Inside a drone's hub a round power board shares out 84 A at 22 V. Someone who opens the hub may drop a screw or a tool on it. This part shields the live board from above.

- The board is 88 mm across. Four pillars with M3 threads stand on it at radius 22 mm, 90° apart, with their tops 20 mm above its face. The pillar tops are the datum.
- Eight pairs of arm leads leave the board sideways all round, and need the lowest 12 mm of that height.
- The hub's roof is 9 mm above the pillar tops. A thin signal lead crosses between.
- Other posts begin 77 mm from the centre.
- It must insulate, and must not feed a fire if a terminal overheats.
- 2,000 a year.

The cover has to insulate and resist flame, so it is moulded in V0-rated PC-ABS. Beyond its own weight it only has to take the blow of a dropped tool. A 100 g screwdriver that falls 300 mm brings 0.3 J. PC-ABS is tough and takes that by bending, with the board 20 mm below the flat, so a 1.5 mm wall is enough.

It is a shallow round cap, 94 mm across at the rim, which overlaps the 88 mm board by 3 mm all round. A 6 mm skirt turns down at the edge. It stiffens the flat top and still leaves 14 mm above the board for the leads, against the 12 they need. A skirt more than 2 mm deeper would have to be notched for every arm.

The flat rests directly on the four pillars through 3.4 mm holes. Its top lies 1.5 mm above them, so the signal lead has 7.5 mm under the roof. The skirt has 2° of draft, and radii of 2.5 mm outside and 1 mm inside keep the wall even round the corner.

CAD program (CadQuery, mm):

```python
"""Power cover."""

import math
import cadquery as cq

CLEAR = {2.5: 2.9, 3: 3.4, 4: 4.5}  # clearance holes by thread
POWER_SCREW_R = 22
COVER_R, COVER_T, COVER_SKIRT = 47, 1.5, 6


def polar(r, angle, about=(0, 0)):
    return (about[0] + r * math.cos(math.radians(angle)), about[1] + r * math.sin(math.radians(angle)))


POWER_SCREWS = [polar(POWER_SCREW_R, 45 + 90 * k) for k in range(4)]


def cone(d, start, way, length, draft):
    """A round core or boss, d across at its start, that narrows by its draft."""
    end_r = d / 2 - length * math.tan(math.radians(draft))
    return cq.Workplane(obj=cq.Solid.makeCone(d / 2, end_r, length, cq.Vector(*start), cq.Vector(*way)))


core = (
    cone(2 * (COVER_R - COVER_T), (0, 0, -COVER_SKIRT), (0, 0, 1), COVER_SKIRT, 2)
    .faces(">Z").edges().fillet(1)
)

cover = (
    cone(2 * COVER_R, (0, 0, -COVER_SKIRT), (0, 0, 1), COVER_SKIRT + COVER_T, 2)
    .faces(">Z").edges().fillet(1 + COVER_T)
    .cut(core)
    .faces(">Z").workplane(origin=(0, 0, COVER_T))
    .pushPoints(POWER_SCREWS)
    .hole(CLEAR[3])
)

result = cover
```
